- Four per machine, 160 a year: the seat between an engine hatch and the two lugs that hold a gas strut.
- The hatch skin is 2 mm sheet steel.
- The lugs' feet cover 60 mm across the machine and 24 mm along it, centred on the strut. The pin lies 35 mm from the feet.
- The strut pushes with 650 N, up to 42° from square to the skin, leaning across the machine.
- The fixed rim on which the hatch shuts begins 20 mm from the strut's middle plane, on one side.
- Outdoors, painted with the hatch.

The strut's push leans, so it tries to tip the lugs as well as press them on. At 42° its line meets the skin about 34 mm from the middle: (35 + 3) × tan 42°. Lugs welded straight to the sheet reach only 30 mm out, and the line would meet it at 35 × tan 42° = 31.5 mm, so one end would pull at the thin skin on every opening.

A pad 90 mm long reaches 45 mm each way, so the line of the push stays inside it. It is a flat piece of 3 mm S355, laser-cut and welded on.

Its width of 36 leaves 6 mm beside the lugs for their welds and 2 mm to the rim. A weld bead would fill those 2 mm and keep the hatch from shutting, so the pad is welded to the skin along its two ends and its other long edge only. The corners are rounded to 6 mm.

The model, in build123d:

```python
"""Strut pad."""

import math
from collections import namedtuple
from functools import cache
from build123d import *

S355 = "structural steel S355"
SILVER = "#b4bcc0 paint"
Z = Vector(0, 0, 1)
Eye = namedtuple("Eye", "x y r")


def outline(*nodes):
    """A face through corners (x, y), rounded corners (x, y, r) and eyes, round which the edge wraps."""
    pairs = list(zip(nodes, nodes[1:] + nodes[:1]))
    sense = -1 if sum(a[0] * b[1] - a[1] * b[0] for a, b in pairs) < -1e-6 else 1
    runs = []
    for a, b in pairs:
        ra, rb = (sense * n.r if isinstance(n, Eye) else 0 for n in (a, b))
        angle = math.atan2(b[1] - a[1], b[0] - a[0]) + math.asin((ra - rb) / math.dist(a[:2], b[:2]))
        way = Vector(math.cos(angle), math.sin(angle))
        runs.append([Vector(*a[:2]) + way.cross(Z) * ra, Vector(*b[:2]) + way.cross(Z) * rb, way])
    edges = []
    for node, before, after in zip(nodes, runs[-1:] + runs, runs):
        if len(node) == 3 and not isinstance(node, Eye):
            back = node[2] * math.tan(math.radians(before[2].get_angle(after[2])) / 2)
            before[1], after[0] = before[1] - before[2] * back, after[0] + after[2] * back
    for run, after in zip(runs, runs[1:] + runs):
        if (run[1] - run[0]).length > 1e-4:
            edges.append(Edge.make_line(run[0], run[1]))
        if (after[0] - run[1]).length > 1e-4:
            edges.append(Edge.make_tangent_arc(run[1], run[2], after[0]))
    return Face(Wire(edges))


def oblong(x0, x1, y0, y1, r=0):
    return tuple((x, y, r) if r else (x, y) for x, y in ((x0, y0), (x1, y0), (x1, y1), (x0, y1)))


def plate(thick, nodes, *holes, windows=()):
    """Flat plate about z = 0. nodes: its outline, or the diameter of a disc; holes: (diameter, place, place, ...)."""
    with BuildPart() as part:
        with BuildSketch(Plane.XY.offset(-thick / 2)):
            if isinstance(nodes, (int, float)):
                Circle(nodes / 2)
            else:
                add(outline(*nodes))
            if windows:
                add([outline(*window) for window in windows], mode=Mode.SUBTRACT)
            for d, *places in holes:
                with Locations(*places):
                    Circle(d / 2, mode=Mode.SUBTRACT)
        extrude(amount=thick)
    return part.part


pieces = {}


def title(make):
    return make.__name__.removeprefix("make_").replace("_", " ").capitalize()


def listed(**entry):
    def note(make):
        pieces[title(make)] = entry if "bought" in entry else {"folder": make.__name__.removeprefix("make_"), **entry}
        return cache(make)
    return note


def made(material, finish, **more):
    return listed(material=material, finish=finish, **more)


STRUT_PAD = 3


@made(S355, SILVER)
def make_strut_pad():
    return plate(STRUT_PAD, oblong(-45, 45, -18, 18, 6))


result = make_strut_pad()
```
